- Drives or returns an HTD 5M belt, 15 mm wide. The belt must advance 75 mm a turn.
- Shaft seat: 14.03 mm across and 17 mm long, straight-knurled over its middle 9 mm. The pulley is pressed on from one end.
- Separate flanges stop against both ends of the seat and guide the belt's edges.
- The whole set later slides through a 28 mm bore.
- Torque: 1.26 N m at most, in both directions.
- Must run true to its teeth.
- 1,200 a year.

75 mm a turn at 5 mm pitch means 15 teeth. Toothed 6061-T6 bar already has them, so the pulley is a slice, faced and reamed. The collet holds it by its teeth, which makes the bore true to them.

The pitch diameter is 75/π = 23.87 mm. HTD 5M puts the tips 0.57 mm below that, so the outside is 22.73 mm. Tips rounded to 0.48 mm clear the fillets at the roots of the belt's teeth.

It is 17 mm wide, the length of the seat, which gives the 15 mm belt 2 mm of side room between the flanges. The bore is 14 mm, and the steel knurl bites into the aluminium: 1.26 N m at 7 mm radius is 180 N to hold. Under each groove 2.2 mm of metal remains, too little for a set screw. A 0.3 mm chamfer at each end leads the shaft in.

The part in FreeCAD (millimetres):

```python
"""Pulley."""

from math import cos, hypot, radians, sin

import FreeCAD as App
import Part
from FreeCAD import Vector

LEAD_IN = 0.3
TEETH = 15
PULLEY_D, PULLEY_W = 22.73, 17
GROOVE_AT, GROOVE_R, GROOVE_FLARE = 10.8, 1.56, 10
TIP_R = 0.48                                       # HTD 5M: the tips clear the fillets at the roots of the belt's teeth
KNURL_D = 14

Z = Vector(0, 0, 1)


def polar(r, angle, x=0, y=0):
    return Vector(x + r * cos(radians(angle)), y + r * sin(radians(angle)), 0)


def pulley_section():
    """HTD 5M toothed bar."""
    flank = polar(GROOVE_R, 90 + GROOVE_FLARE)
    mouth = polar(GROOVE_R, GROOVE_FLARE, flank.x, flank.y)
    flank_low = Vector(flank.x, -flank.y, 0)
    mouth_low = Vector(mouth.x, -mouth.y, 0)
    root = Part.Arc(flank, Vector(-GROOVE_R, 0, 0), flank_low).toShape()
    sides = Part.makePolygon([flank_low, mouth_low, mouth, flank])
    groove = Part.Face(Part.Wire([root] + sides.Edges))

    grooves = []
    for i in range(TEETH):
        angle = 180 + i * 360 / TEETH
        place = App.Placement(polar(GROOVE_AT, angle), App.Rotation(Z, angle))
        grooves.append(groove.transformed(place.toMatrix()))

    section = Part.Face(Part.Wire(Part.makeCircle(PULLEY_D / 2)))
    section.rotate(Vector(0, 0, 0), Z, 180)        # the circle starts in a groove, not on a tip
    return section.cut(grooves).Faces[0]


teeth = pulley_section()
teeth.translate(Vector(0, 0, -PULLEY_W / 2))
pulley = teeth.extrude(Vector(0, 0, PULLEY_W))
tips = [e for e in pulley.Edges
        if abs(e.CenterOfMass.z) < 0.01
        and hypot(e.CenterOfMass.x, e.CenterOfMass.y) > PULLEY_D / 2 - 0.01]
pulley = pulley.makeFillet(TIP_R, tips)

pulley = pulley.cut(Part.makeCylinder(KNURL_D / 2, PULLEY_W + 2, Vector(0, 0, -PULLEY_W / 2 - 1)))
rims = [e for e in pulley.Edges
        if isinstance(e.Curve, Part.Circle) and abs(e.Curve.Radius - KNURL_D / 2) < 0.01]
pulley = pulley.makeChamfer(LEAD_IN, rims)

result = pulley
Part.show(result)
```
